- One of two doors that close a pump outlet of a pool robot. The jet swings it open; suction from the other pump holds it shut.
- Datum: centre of the outlet ring's front face; depth counts inward.
- The opening is round, with a radius of 31 mm, and cut flat 25.7 mm each side of its dividing line. This door closes one half of it.
- Pivot: parallel to the dividing line, 22.4 mm from it and 2.8 mm deep. Pin slots are 2.7 mm wide, between 17.8 and 21.9 mm each side of the middle. They are open at the back, where the door goes in; the grille then shuts them.
- A grille bar 1.9 mm wide runs along the dividing line, 0.3 mm deep, as the seat.
- Open stop: a bevel on the ring, 28.6 degrees from the outlet's axis, crossing the face 26.4 mm from the centre.
- Swing 90 degrees; the leaf may stand 2 mm proud when shut.
- Suction up to 5 kPa.
- 200,000 a year, four per robot.

At 200,000 a year I want no separate hinge pin, so leaf, barrel and pins are one ABS moulding, parted through the pins' axis.

The leaf is a slice of a disc of 30.65 mm radius, 0.35 mm clear of the bore, and ends 3.1 mm from the pivot. It stops 0.12 mm short of the dividing line and so rests on the grille bar by about 0.8 mm. It is 1.7 mm thick. Held at the bar and the barrel, 19 mm apart, 5 kPa bends it with only 0.5 MPa.

The barrel is 4.4 mm across and 35 mm long. Pins of 2.4 mm reach 21.5 mm each side and have 0.3 mm of play, so grit doesn't jam them. A groove along the barrel keeps its section thin.

A flat ramp joins the barrel to the leaf. At 90 degrees it lies on the ring's bevel, so a long face takes the stop. The pins still hold the barrel against it, with about twice the push on the leaf: 5 N at the leaf's middle bends them with some 9 MPa, which ABS bears easily.

The model, in FreeCAD:

```python
"""Outlet flap. About its pivot, with z pointing out of the ring; the leaf reaches toward -x. The ramp from the leaf to the barrel stops the open flap on the ring."""

import FreeCAD as App
import Part
from FreeCAD import Vector
from math import acos, atan2, cos, hypot, radians, sin, tan

DRAFT = 1
RING_BORE = 31
FLAP_X = 22.4
FLAP_R = 2.2
LEAF_EDGE, LEAF_FACE, LEAF_T = -3.1, 4.2, 1.7  # from the pivot
FLAP_PIN_D, FLAP_BARREL, FLAP_PIN_END = 2.4, 17.5, 21.5


def slope(angle):
    return tan(radians(angle))


def slab(width, length, z0, z1, draft=DRAFT):
    """A block that has its size at z0 and narrows toward z1."""
    inset = abs(z1 - z0) * slope(draft)
    sections = []
    for x, y, z in ((width / 2, length / 2, z0), (width / 2 - inset, length / 2 - inset, z1)):
        sections.append(Part.makePolygon([Vector(-x, -y, z), Vector(x, -y, z), Vector(x, y, z), Vector(-x, y, z), Vector(-x, -y, z)]))
    return Part.makeLoft(sections, True, True)


RAMP = atan2(LEAF_FACE, LEAF_EDGE) - acos(FLAP_R / hypot(LEAF_EDGE, LEAF_FACE))  # where a flap's ramp leaves its barrel

under = LEAF_FACE - LEAF_T
leaf = Part.makeCylinder(RING_BORE - 0.35, LEAF_T, Vector(-FLAP_X, 0, under))
leaf = leaf.common(Part.makeBox(FLAP_X + LEAF_EDGE - 0.12, 2 * RING_BORE, LEAF_T, Vector(-FLAP_X + 0.12, -RING_BORE, under)))

# barrel and ramp in one profile
points = [
    Vector(FLAP_R * cos(RAMP), -FLAP_BARREL, FLAP_R * sin(RAMP)),
    Vector(LEAF_EDGE, -FLAP_BARREL, LEAF_FACE),
    Vector(LEAF_EDGE - 0.5, -FLAP_BARREL, under),
    Vector(-FLAP_R, -FLAP_BARREL, 0),
]
edges = [Part.LineSegment(a, b).toShape() for a, b in zip(points, points[1:])]
edges.append(Part.Arc(points[-1], Vector(0, -FLAP_BARREL, -FLAP_R), points[0]).toShape())
barrel = Part.Face(Part.Wire(edges)).extrude(Vector(0, 2 * FLAP_BARREL, 0))

pin = Part.makeCylinder(FLAP_PIN_D / 2, 2 * FLAP_PIN_END, Vector(0, -FLAP_PIN_END, 0), Vector(0, 1, 0))
flap = leaf.multiFuse([barrel, pin]).removeSplitter()

# the slot has its size at the bottom of the barrel; its walls run on 1 mm below
below = 1
grow = 2 * below * slope(DRAFT)
flap = flap.cut(slab(1.8 + grow, 2 * FLAP_BARREL - 4 + grow, -FLAP_R - below, 0.6))

result = flap.removeSplitter()
Part.show(result)
```
